Both planetary stages of a small screwdriver's reducer roll inside this one fixed gear. It sits in a 25 mm bore of an aluminium housing, against a shoulder that is the datum; a spacer disc closes the space 11.5 mm behind it. Each stage has three planets with 15 teeth, module 0.5, 25° pressure angle, 8.5 mm over the tips and 6.25 mm at the roots. Their centres run on a 6.75 mm radius, and their teeth lie from 0.2 to 4.2 mm and from 7.1 to 11.1 mm. The gear must pass 0.59 N m into the housing without turning, at up to 60 °C, in grease. 4,000 are needed a year.

The planets' pitch circles reach out to 6.75 + 3.75 = 10.5 mm, which at module 0.5 makes 42 teeth. Straight teeth run the full 11.5 mm and serve both stages. That is a shape that a powder press makes in one stroke, so cutting internal teeth is avoided. The sintered steel is hardened, and the outside is ground.

Tooth roots lie on 22.2 mm, 0.1 mm beyond the planets' tips. The ring's own tips stop at 20.15 mm, 0.2 mm short of the planets' roots. Behind the roots, 1.4 mm of wall remains.

A press fit holds it without keys or screws: 25.06 mm outside in the 25 mm bore. From 20 to 60 °C aluminium outgrows steel by about 0.012 mm, so most of the grip stays, and 0.59 N m is only 47 N at the rim. The first 0.6 mm tapers to 24.76 mm, so the ring starts straight.

The part in CadQuery (millimetres):

```python
"""Ring gear."""

from math import acos, cos, degrees, pi, radians, sin, tan
import cadquery as cq

MODULE, PRESSURE_ANGLE, BACKLASH, SUN, PLANET = 0.5, 25, 0.05, 12, 15
ANNULUS = SUN + 2 * PLANET
GEAR_SEAT = 25
ANNULUS_L = 11.5
RING_PRESS = 0.06
RING_LEAD = (0.15, 0.6)


def polar(r, angle):
    return r * cos(radians(angle)), r * sin(radians(angle))


def teeth(count, outer=1, inner=1.25, backlash=BACKLASH):
    """An involute outline with a tooth on +x, reaching so many modules outside and inside its pitch circle."""
    pitch = MODULE * count / 2
    base, tip, root = pitch * cos(radians(PRESSURE_ANGLE)), pitch + outer * MODULE, pitch - inner * MODULE
    roll = lambda r: tan(acos(base / r)) - acos(base / r)
    half = lambda r: degrees((pi * MODULE / 2 - backlash) / 2 / pitch + roll(pitch) - roll(max(r, base)))
    middle = pitch - 0.1 * MODULE
    outline = cq.Workplane("XY").moveTo(*polar(root, -half(root)))
    for a in (360 * k / count for k in range(count)):
        outline = (
            outline
            .threePointArc(polar(middle, a - half(middle)), polar(tip, a - half(tip)))
            .threePointArc(polar(tip, a), polar(tip, a + half(tip)))
            .threePointArc(polar(middle, a + half(middle)), polar(root, a + half(root)))
            .threePointArc(polar(root, a + 180 / count), polar(root, a + 360 / count - half(root)))
        )
    return outline.close()


def ring_teeth():
    return teeth(ANNULUS, 1.2, 0.85, -BACKLASH)


d, (under, lead) = GEAR_SEAT + RING_PRESS, RING_LEAD
result = (
    cq.Workplane("XZ")
    .polyline([(0, 0), (d / 2 - under, 0), (d / 2, lead), (d / 2, ANNULUS_L), (0, ANNULUS_L)])
    .close()
    .revolve(360, (0, 0), (0, 1))
    .cut(ring_teeth().extrude(ANNULUS_L))
)
```
